One bolt holds a belt tensioner to a car engine; please design it.

Datum is the engine's face. The thread there is M11 x 1.5, 22 mm deep, and at least 15 mm must be engaged. The bolt's head presses on a steel washer whose front face is 51.5 mm in front of the datum; the washer's hole is 12.5 mm and the narrowest bore behind it 11.8 mm. Around the head there is a recess of 17 mm radius from 1 mm in front of the washer; on the washer's face, three tabs that hold it reach in to 14.75 mm radius. A pulley sweeps past 13 mm in front of the washer. Garages use a 16 mm hexagon socket and 50 N m. Spray, salt and 120 °C. 100,000 a year, one with each unit.

The stack is 51.5 mm and the hole 22 mm deep, so the length under the head is 70 mm: 18.5 mm enters the engine, 17.5 mm of it with full thread, and the bolt does not bottom.

At 50 N m the tension is about 50 / (0.2 × 0.011) = 23 kN. On the thread's 72 mm² that is 315 MPa, half the yield of class 8.8. A 24 mm flange, formed in one piece with the head, spreads it on the washer at about 70 MPa and saves a loose washer.

The head is 10 mm high with a 16 mm hexagon, so it stays 3 mm behind the sweeping pulley. The 11 mm shank has 0.8 mm of play in the narrowest bore, and the thread covers the last 30 mm. A 0.6 mm radius under the head eases the stress there.

It is cold headed from 23MnB4, thread rolled, hardened and tempered, and coated with zinc flake against salt.

The part in CadQuery (millimetres):

```python
"""Mounting bolt. z = 0 is the underside of its head, 51.5 mm in front of the engine's face; the shank points to -z, into the engine."""

import math
import cadquery as cq

bolt_d = 11
bolt_length = 70
bolt_af, bolt_head, bolt_flange, bolt_rim, bolt_collar = 16, 10, 24, 1.4, 2.2


def bolt_outline():
    """Half section of the mounting bolt: point, thread, shank, flange and dished head."""
    r, flat, flange = bolt_d / 2, bolt_af / 2, bolt_flange / 2
    corners = [(0, -bolt_length), (r - 1, -bolt_length), (r, 1 - bolt_length),
               (r, 0), (flange, 0), (flange, bolt_rim), (flat + 1.3, bolt_collar), (flat + 0.8, bolt_head - 1.5),
               (flat - 0.2, bolt_head), (flat - 0.8, bolt_head), (flat - 1.1, bolt_head - 0.3), (0, bolt_head - 0.3)]
    return (
        cq.Sketch()
        .polygon(corners + corners[:1])
        .vertices(cq.selectors.NearestToPointSelector((r, 0, 0))).fillet(0.6)
        .reset()
        .vertices(">X").fillet(0.3)
        .reset()
        .vertices(cq.selectors.NearestToPointSelector((flat + 0.8, bolt_head - 1.5, 0))).fillet(2)
        .reset()
    )


bolt = cq.Workplane("XZ").placeSketch(bolt_outline()).revolve(360, (0, 0, 0), (0, 1, 0))

hexagon_cutter = (
    cq.Workplane("XY", origin=(0, 0, bolt_collar))
    .circle(bolt_flange / 2)
    .polygon(6, bolt_af / math.cos(math.pi / 6))
    .extrude(bolt_head)
)

result = bolt.cut(hexagon_cutter)
```
